At the centre of a racing quadcopter, four removable arms each hang on one screw. This part stops them swinging round it.

- The arms lie at 45.5° to the cross axis. Each root has a fork 6.0 mm wide, closed at 21 mm from the centre. The prong nearer the nose or tail reaches in to 11 mm; the other stops at the edge of the strap's way.
- The plate above has M3 threads at (±10, ±10), open from below. Under each, the plate below has a 6 mm hole, 2 mm deep, right through it, for the head of a button screw.
- The arms are 5 mm thick. The plate below must clamp them, not this part.
- A battery strap, 16 x 2 mm, crosses from side to side through the centre, on top of the lower plate.

A 50 N blow on a motor can press a prong on this part with about 315 N, before any friction. It must be impossible to fit the arms with the part a quarter turn out. Quantity: 400 a year.

Four fingers on one piece keep all the arms true to each other. Each is 5.94 mm wide, 0.03 mm a side inside its fork, and ends 0.1 mm short of the fork's bottom.

I route it from the same 5 mm phenolic sheet as the arms. Its thickness then follows theirs, and the lower plate still reaches them. A finishing pass sizes the fingers.

M3 screws in 3.1 mm holes pin each finger about 14 mm out, close to where the prongs press. Only some 1.3 mm of laminate is left beside each hole, so the 315 N needs a test.

The strap gets a groove 16.5 mm wide and 2.5 mm deep across the underside. It would leave a 0.2 mm sliver beside each screw hole, so a 2 mm mouth opens the hole into it. Webs in front and behind tie the fingers together.

A lug on each finger blocks the long prong if the key is turned a quarter.

The part in build123d (millimetres):

```python
"""Arm key, built with its underside up; the origin is at the frame's centre."""

import math
from build123d import *

ARM_ANGLE = 45.5  # from the cross axis: a barely stretched X
STACK = 20  # 20 x 20 flight stack, M3
ARM_T = 5
LOCATE_D = 3.1
BATTERY_WAY_W, BATTERY_WAY_H = 16.5, 2.5  # for a 16 x 2 battery strap, across the bottom plate under the key
NOTCH_W = 6
NOTCH_END = 21
FINGER_PLAY, FINGER_END_PLAY = 0.03, 0.1  # on each side, at the tip
FINGER_R, KEY_FILLET = 1.8, 1.2
KEY_WEB = 9.5  # ties the fingers together, front and rear
LUG_AT, LUG_HALF, LUG_H, LUG_R = 12, 2, 2, 1  # they stop the long prongs if the key lies a quarter turn out
EYE_MOUTH = 2  # where a screw's hole opens into the strap's way
STACK_HOLES = [(sx * STACK / 2, sy * STACK / 2) for sx, sy in ((1, 1), (-1, 1), (-1, -1), (1, -1))]


def on_arm(along, across=0, angle=ARM_ANGLE):
    """A place along and across an arm, in the frame's x and y."""
    c, s = math.cos(math.radians(angle)), math.sin(math.radians(angle))
    return along * c - across * s, along * s + across * c


def both_sides(half):
    """The corners of a whole outline from those at x >= 0."""
    return half + [(-x, y, r) for x, y, r in reversed(half) if x]


def all_round(quarter):
    """The corners of a whole outline from those of its first quadrant."""
    return both_sides([(x, -y, r) for x, y, r in reversed(quarter) if y] + quarter)


def outline(corners):
    """A face of straights and tangent arcs, from corners (x, y, radius)."""
    points = [Vector(x, y) for x, y, _ in corners]
    bends = []
    for k, (here, (_, _, radius)) in enumerate(zip(points, corners)):
        back, on = (points[k - 1] - here).normalized(), (points[(k + 1) % len(points)] - here).normalized()
        reach = radius / math.tan(math.radians(back.get_angle(on)) / 2)
        bends.append((here + back * reach, -back, here + on * reach))
    with BuildSketch(mode=Mode.PRIVATE) as sketch:
        with BuildLine():
            for (_, _, last), (start, heading, end) in zip(bends[-1:] + bends, bends):
                if (start - last).length > 1e-6:
                    Line(last, start)
                if (end - start).length > 1e-6:
                    TangentArc(start, end, tangent=heading)
        make_face()
    face = sketch.face()
    return face if face.normal_at().Z > 0 else -face


half, tip, a = NOTCH_W / 2 - FINGER_PLAY, NOTCH_END - FINGER_END_PLAY, math.radians(ARM_ANGLE)
web = (KEY_WEB - half * math.cos(a)) / math.sin(a)  # where a finger leaves the web
lug = [(*on_arm(LUG_AT - LUG_HALF, -half), KEY_FILLET), (*on_arm(LUG_AT, -half - LUG_H), LUG_R), (*on_arm(LUG_AT + LUG_HALF, -half), KEY_FILLET)]
quarter = [(half / math.sin(a), 0, KEY_FILLET), *lug, (*on_arm(tip, -half), FINGER_R),
           (*on_arm(tip, half), FINGER_R), (*on_arm(web, half), KEY_FILLET)]
with BuildPart() as key:
    extrude(outline(all_round(quarter)), ARM_T)
    with Locations(STACK_HOLES):
        Hole(LOCATE_D / 2)
    # Way for the battery strap
    with BuildSketch(Plane.XY.offset(ARM_T)):
        Rectangle(2 * tip, BATTERY_WAY_W)
        with GridLocations(STACK, 0, 2, 1):
            Rectangle(EYE_MOUTH, STACK)
    extrude(amount=-BATTERY_WAY_H, mode=Mode.SUBTRACT)

result = key.part
```
